A slotted air cylinder is sealed by a flexible band pressed into its slot from inside. Ahead of the metal yoke that travels along the slot, this part has to push the band down out of the way, and keep loose chips from getting under the yoke. Lengths are from the yoke's middle, heights from the bore axis up the slot.

In the slot the band's top, two ribs with an open groove 1.4 wide and 1.5 deep between them, is at 8.5. It must be 5 lower by the time it reaches 12 along, and may begin to dip at 30. The slot's neck is 2.6 wide. The yoke ends at 12, with two 2.8 mm keyholes 9.4 along, at heights 7.1 and 10.8, open to its end through necks 1.7 wide. Speeds reach 1.2 m/s, and 3,000 are needed a year.

The ramp rubs on the band all its life, so it is moulded in acetal, parted on its middle. It is a flat piece 2.2 thick, 0.2 clear of the slot's neck on each side.

The sole follows the band's path, two arcs that turn into each other, and leaves the band 0.2 of play. It runs on level to 34, so the band is already covered where the dip starts at 30.

The nose slopes back from 0.5 above the sole to 12.2 high over 8 mm, and so ploughs chips that lie on the band's ribs up and out of the slot. Chips in the groove between the ribs would pass beneath it and on under the yoke, so a keel 1 wide runs in the groove from 30 to 36 along. It reaches down to a height of 7.2, and so is 0.2 clear of the groove's floor and of each side. Its front rises at 45° to the top of the nose's edge at 34, and lifts these chips on to the nose.

Two round knobs, 2.85 across on 1.5 mm necks, are pressed into the keyholes from the side. Once the yoke is in the cylinder, the slot's walls keep them there, so no screw or pin is needed. A 0.2 gap stays between ramp and yoke.

The knobs are a light press, 0.05 larger than the keyholes, because they sit only 3.7 apart. With 0.1 of play, the band could lift the nose by 0.1 / 3.7 × 24.6 = 0.66, and chips would then find a gap of 0.86 under it instead of 0.2.

The model, in build123d:

```python
"""Band ramp. Runs in the slot ahead of the yoke: its nose ploughs chips up off the band's ribs, its keel those between them, and its sole presses the band down.
Its two knobs are pressed into the yoke's keyholes, and the slot keeps them there."""

import math
from build123d import *

bore_d = 12
band_middle = 6.9
band_top = 8.5
dip, dip_from, dip_to, band_play = 5, 12, 30, 0.2  # its way through the piston, between the ramps' soles and the piston's back
yoke_l = 24
blade_t = 2.2
key_d, key_x, key_ws, key_neck, key_play = 2.8, 9.4, (7.1, 10.8), 1.7, 0.1
key_press = 0.05  # on the knobs, so that the nose can't lift; only their necks have play
ramp_to, ramp_top, plough_l, plough_tip, end_play = 34, 12.2, 8, 0.5, 0.2
keel_w, keel_to, keel_bottom = 1, 36, 7.2  # runs in the groove between the band's ribs


def band_curve(w):
    """Where the band's layer w leaves the yoke, turns over and reaches the slot, on the +x side of the piston."""
    lean = 2 * math.atan(dip / (dip_to - dip_from))
    out = w - band_middle
    return (dip_from, w - dip), ((dip_from + dip_to) / 2 - out * math.sin(lean), band_middle - dip / 2 + out * math.cos(lean)), (dip_to, w)


def under_band(w):
    """All that lies under the band's layer w, along one half of the piston."""
    low, turn, high = band_curve(w)
    with BuildSketch() as under:
        with BuildLine():
            TangentArc(low, turn, tangent=(1, 0))
            TangentArc(high, turn, tangent=(-1, 0))
            Polyline(low, (0, low[1]), (0, -bore_d), (high[0], -bore_d), high)
        make_face()
    return under.sketch


root, sole = yoke_l / 2 + end_play, band_top + band_play
with BuildPart() as ramp:
    with BuildSketch(Plane.XZ):
        Polygon((root, 0), (dip_to, 0), (dip_to, sole), (ramp_to, sole), (ramp_to, sole + plough_tip), (ramp_to - plough_l, ramp_top), (root, ramp_top), align=None)
        add(under_band(sole), mode=Mode.SUBTRACT)
        with Locations([(key_x, w) for w in key_ws]):
            Circle((key_d + key_press) / 2)
            Rectangle(root - key_x, key_neck - 2 * key_play, align=(Align.MIN, Align.CENTER))
    extrude(amount=blade_t / 2, both=True)
    # keel
    with BuildSketch(Plane.XZ):
        Polygon((dip_to, keel_bottom), (keel_to, keel_bottom), (ramp_to, sole + plough_tip), (dip_to, sole + plough_tip), align=None)
    extrude(amount=keel_w / 2, both=True)

result = ramp.part
```
